In a wheeled base, one corner of each caster's mounting is tied up to the deck above, so that the sheet bridge carrying the caster cannot flex upward.

1. The bridge's top face is 124 mm above the floor, the deck's underside 160 mm.
2. Both sheets are 4 mm thick and have a 5.5 mm hole on the same vertical line.
3. An M5x14 screw comes up through the caster's 2.5 mm plate and the bridge. An M5x12 screw comes down through the deck.
4. Worst load: 340 N of compression, with half the loaded robot's weight on one caster.
5. Dry indoor air, occasional damp from floor cleaning.
6. 16,000 a year.

The gap is 160 - 124 = 36 mm, and that is the length. A round bar with a tapped hole in each end fills it and needs no loose nut. At 16,000 a year it is bar work for an automatic lathe, so I take free-cutting steel 11SMnPb30, zinc plated against damp.

The diameter is 14 mm. With 0.5 mm chamfers, each end bears on a ring between 13 and 5.5 mm, about 109 mm²; 340 N then presses with only 3 MPa, harmless even to an aluminium deck. Strength does not decide here. The broad ends do, because they stand square on the sheets.

The screws reach 7.5 and 8 mm into the post. Threads of 12 mm leave room for both, and the 16 mm drillings still leave 4 mm of solid metal between them. Both ends are alike, so the post cannot be fitted upside down.

The part in CadQuery (millimetres):

```python
"""Caster post. Its lower end is at z = 0, which is the bridge's top face, 124 above the floor."""

import cadquery as cq

DECK_Z = (160, 164)
CASTER_H = 120
BRIDGE_T = 4
POST_D = 14
END_THREAD = (12, 16)  # thread and drill depth in each end
PITCH = {3: 0.5, 4: 0.7, 5: 0.8, 6: 1}

CASTER_POST_L = DECK_Z[0] - CASTER_H - BRIDGE_T
d = POST_D
length = CASTER_POST_L
thread = 5

bar = cq.Workplane("XY").circle(d / 2).extrude(length).edges("%CIRCLE").chamfer(0.5)
for end in ("<Z", ">Z"):
    bar = (
        bar.faces(end)
        .workplane(origin=(0, 0, 0))
        .cboreHole(thread - PITCH[thread], thread, END_THREAD[0], END_THREAD[1])
    )

result = bar
```
